Beside a robot's shoulder, this part turns with a gearbox shaft and works the upper arm through a rod. Distances count from the robot's middle plane to the right, and from the shoulder axis.

- Shaft: 80 mm end face at 74 mm, six M10 clearance holes on a 50 mm circle and an 8 mm dowel at 27 mm radius. The case wall is at 82 mm.
- The lower arm's cheek ends at 52 mm. It carries a 70 × 100 × 16 mm ball bearing, from 36 to 52 mm, which rides on this part.
- Rod pin: 20 mm across, 178 mm behind and 20 mm below the shoulder. The rod's centre is at 12 mm; its clamped ring and spacer end at 28.3 mm. The pin runs on to 52 mm and has an M10 thread in that end.
- Buffers: 115 mm ahead, faces 10 mm below and 46 mm above the shoulder, 69 mm from the middle. From the place given for the rod pin, they stop it at −66° and +71°, where plus lowers its front.

Torque peaks at 900 N·m, rod force at 15.8 kN. 1,500 a year, without large dies.

The plate has 30 mm between cheek and case. It is 22 mm thick, from 56 to 78 mm, and clears each of them by 4 mm. A boss reaches in to 28.3 mm, where its milled face clamps the rod's bearing square.

The rod pulls about 55 mm off the plate's mid-plane: 15.8 kN × 0.055 m = 870 N·m. On a section about 70 × 21 mm beside the boss that is 170 MPa, which ductile iron bears. The lever widens from the pin towards the hub because the rod's moment in the plate's own plane grows that way, to 900 N·m at the shaft. Sand casting gives plate, boss and stop dogs together; faces, seats and holes are machined.

A 70 mm spigot carries the arm's second cheek, so shaft, crank and cheek share one axis. On the other side an 80 mm pilot, 4 mm deep, centres the shaft, with six M10 threads and the dowel hole. The pin has a 20 mm bore, 25 mm deep, with a screw hole from outside. Two dogs on the rim land flat on the buffers.

The part in FreeCAD (millimetres):

```python
"""Crank. The origin lies on the shoulder axis in the robot's middle plane; x points ahead, y to the left and z up, so distances to the right are negative y."""

import math
import FreeCAD as App
import Part
from FreeCAD import Vector


def polar(radius, angle, centre=(0, 0)):
    return (centre[0] + radius * math.cos(math.radians(angle)), centre[1] + radius * math.sin(math.radians(angle)))


def circle_of(count, radius, first=0, centre=(0, 0)):
    return [polar(radius, first + 360 * k / count, centre) for k in range(count)]


LEVER = (-178, -20)  # rod pin from the shoulder
ROD_ASIDE = -12
CRANK_LIMITS = (-65, 70)
OVERRUN = 1  # degrees from the end of a working range to its stop
LARGE_SEAT = 0.024
LEAD_IN = 0.5
PITCH = {3: 0.5, 4: 0.7, 5: 0.8, 6: 1, 8: 1.25, 10: 1.5, 12: 1.5, 16: 1.5}  # M12 and M16 are fine threads
CLEAR = {3: 3.4, 4: 4.5, 5: 5.5, 6: 6.6, 8: 9, 10: 11}
ROD_BEARING_WIDTH = 20.6  # 3204
OUTPUT_SCREWS, OUTPUT_DOWEL = circle_of(6, 25), [polar(27, 30)]
BUFFER, BUFFER_AT, BUFFER_SEATS = (25, 15), (115, 69), (5, 31)  # across and high; from the shoulder and from the middle; the faces they stand on, above the shoulder
DOG_SIDES, DOG_REACH = (57, 76), BUFFER_AT[0] + 10
DISC = 196
DISC_OUT = 78
ROD_BOSS = ROD_ASIDE - ROD_BEARING_WIDTH / 2 - 6  # face of the boss that holds the rod pin
CRANK_IN, CRANK_FIXTURE = -56, circle_of(3, 82, 60)  # the plate's inner face; holes for the screws that hold it while it is machined

# name, kind, side, level, places, d, depth: machined from that side, downward from level
CRANK_CUTS = [("shaft pilot", "bore", "-Y", -DISC_OUT, [(0, 0)], 80, 4),
              ("output screws", "tap", "-Y", 4 - DISC_OUT, OUTPUT_SCREWS, 10, 19),
              ("dowel", "ream", "-Y", 4 - DISC_OUT, OUTPUT_DOWEL, 8, 10),
              ("screw seat", "pocket", "-Y", -DISC_OUT, [LEVER], 18, 12),
              ("pin screw", "drill", "-Y", 12 - DISC_OUT, [LEVER], CLEAR[10], 14),
              ("fixture holes", "drill", "-Y", -DISC_OUT, CRANK_FIXTURE, CLEAR[6], DISC_OUT + CRANK_IN),
              ("bearing spigot", "spigot", "+Y", -36, [(0, 0)], (70 + LARGE_SEAT, 84), 16),
              ("rod pin", "bore", "+Y", ROD_BOSS, [LEVER], 20, 25)]


def inset_of(start, end, draft):
    """How far the draft brings the sides in between two levels."""
    return abs(end - start) * math.tan(math.radians(draft))


def outline(corners, y, inset=0):
    """A convex polygon at level y, as a wire; the third number of a corner rounds it."""
    points = [Vector(c[0], y, c[1]) for c in corners]
    runs = []
    for k, point in enumerate(points):
        a = (point - points[k - 1]).normalize()
        b = (points[(k + 1) % len(points)] - point).normalize()
        turn = a.getAngle(b)
        tip = point + (b - a) * (inset / math.sin(turn))
        if corners[k][2]:
            r = corners[k][2] - inset
            reach = r * math.tan(turn / 2)
            middle = tip + (b - a).normalize() * (r / math.cos(turn / 2) - r)
            runs.append((tip - a * reach, middle, tip + b * reach))
        else:
            runs.append((tip,))
    edges = []
    for k, run in enumerate(runs):
        edges.append(Part.LineSegment(runs[k - 1][-1], run[0]).toShape())
        if len(run) == 3:
            edges.append(Part.Arc(*run).toShape())
    return Part.Wire(edges)


def belt(circles, y, margin=0):
    """The outline that a belt takes round circles (x, z, radius) at level y, listed anticlockwise."""
    def at(radius, angle, centre):
        x, z = polar(radius, angle, centre)
        return Vector(x, y, z)

    circles = [(x, z, r + margin) for x, z, r in circles]
    pairs = list(zip(circles, circles[1:] + circles[:1]))
    normals = [math.degrees(math.atan2(b[1] - a[1], b[0] - a[0]) - math.acos((a[2] - b[2]) / math.dist(a[:2], b[:2]))) for a, b in pairs]
    edges = []
    for k, (a, b) in enumerate(pairs):
        wrap = (normals[k] - normals[k - 1]) % 360
        edges.append(Part.Arc(*[at(a[2], normals[k] - wrap * share, a) for share in (1, 0.5, 0)]).toShape())
        edges.append(Part.LineSegment(at(a[2], normals[k], a), at(b[2], normals[k], b)).toShape())
    return Part.Wire(edges)


def revolved(corners, centre=(0, 0)):
    """A section turned about an axis along y through centre (corners are radius, y)."""
    x, z = centre
    points = [Vector(x + r, y, z) for r, y in corners]
    face = Part.Face(Part.makePolygon(points + points[:1]))
    return face.revolve(Vector(x, 0, z), Vector(0, 1, 0), 360)


def round_pad(d, start, end, draft, centre=(0, 0)):
    """A disc extruded along y from start to end, with draft."""
    r = d / 2
    return revolved([(0, start), (r, start), (r - inset_of(start, end, draft), end), (0, end)], centre)


def round_end(piece, end, radius):
    """Rounds the edges of the face at level end."""
    return piece.makeFillet(radius, [e for e in piece.Edges if abs(e.CenterOfMass.y - end) < 1e-3])


def drill_point(d):
    return d / 2 * math.tan(math.radians(20))


def hole_section(kind, d, deep):
    """Radius and depth of each corner of a hole."""
    if kind == "tap":
        core, drilled = d - PITCH[d], deep + 2 * PITCH[d]
        return [(0, 0), (d / 2, 0), (d / 2, deep), (core / 2, deep), (core / 2, drilled), (0, drilled + drill_point(core))]
    if kind == "ream":
        core, drilled = d - 0.2, deep + 1
        return [(0, 0), (d / 2, 0), (d / 2, deep), (core / 2, deep), (core / 2, drilled), (0, drilled + drill_point(core))]
    if kind == "bore":
        return [(0, 0), (d / 2 + LEAD_IN, 0), (d / 2, LEAD_IN), (d / 2, deep), (0, deep)]
    if kind == "spigot":
        return [(d[0] / 2 - LEAD_IN, 0), (d[1] / 2, 0), (d[1] / 2, deep), (d[0] / 2, deep), (d[0] / 2, LEAD_IN)]
    return [(0, -0.5), (d / 2, -0.5), (d / 2, deep), (0, deep)]


def holes(kind, side, level, places, d, depth):
    """What one machining feature takes away, a solid for each place."""
    way = 1 if side == "+Y" else -1
    section = [(r, level - way * deep) for r, deep in hole_section(kind, d, depth)]
    return [revolved(section, place) for place in places]


def stop_dogs(limits, start, end):
    """Two dogs on the rim of a shoulder disc; each lies flat on its buffer just past one end of the range."""
    dogs = []
    for side, limit, seat in zip((-1, 1), limits, BUFFER_SEATS):
        face = seat + side * BUFFER[1]
        corners = [(80, face, 0), (DOG_REACH, face, 3), (DOG_REACH - 4, face + side * 16, 6), (56, face + side * 30, 0)]
        dog = Part.makeLoft([outline(corners, start), outline(corners, end, inset_of(start, end, 1.5))], True, True)
        turn = App.Placement(Vector(0, 0, 0), App.Rotation(Vector(0, 1, 0), -limit - side * OVERRUN))
        dogs.append(dog.transformed(turn.toMatrix()))
    return dogs


def crank_casting():
    crank = round_end(round_pad(DISC, -DISC_OUT, CRANK_IN, 2), CRANK_IN, 5)

    # lever, with a fillet where it leaves the rim of the disc
    top = CRANK_IN - 1
    circles = [(0, 0, 62), (*LEVER, 30)]
    lever = Part.makeLoft([belt(circles, -DISC_OUT), belt(circles, top, -inset_of(-DISC_OUT, top, 2))], True, True)
    crank = crank.fuse(round_end(lever, top, 4)).removeSplitter()
    crank = crank.makeFillet(3, [e for e in crank.Edges if -100 < e.CenterOfMass.x < -70])

    # boss for the rod pin, with a fillet round its root
    crank = crank.fuse(round_pad(50, CRANK_IN - 2, ROD_BOSS, 3, LEVER)).removeSplitter()
    root = Vector(LEVER[0], top, LEVER[1])
    crank = crank.makeFillet(3, [e for e in crank.Edges if e.CenterOfMass.distanceToPoint(root) < 0.1])

    crank = crank.fuse(round_pad(79, CRANK_IN, -36, 2)).removeSplitter()
    return crank.fuse(stop_dogs(CRANK_LIMITS, -DISC_OUT, -DOG_SIDES[0])).removeSplitter()


crank = crank_casting()
for name, *cut in CRANK_CUTS:
    for hole in holes(*cut):
        crank = crank.cut(hole)

result = crank.removeSplitter()
Part.show(result)
```
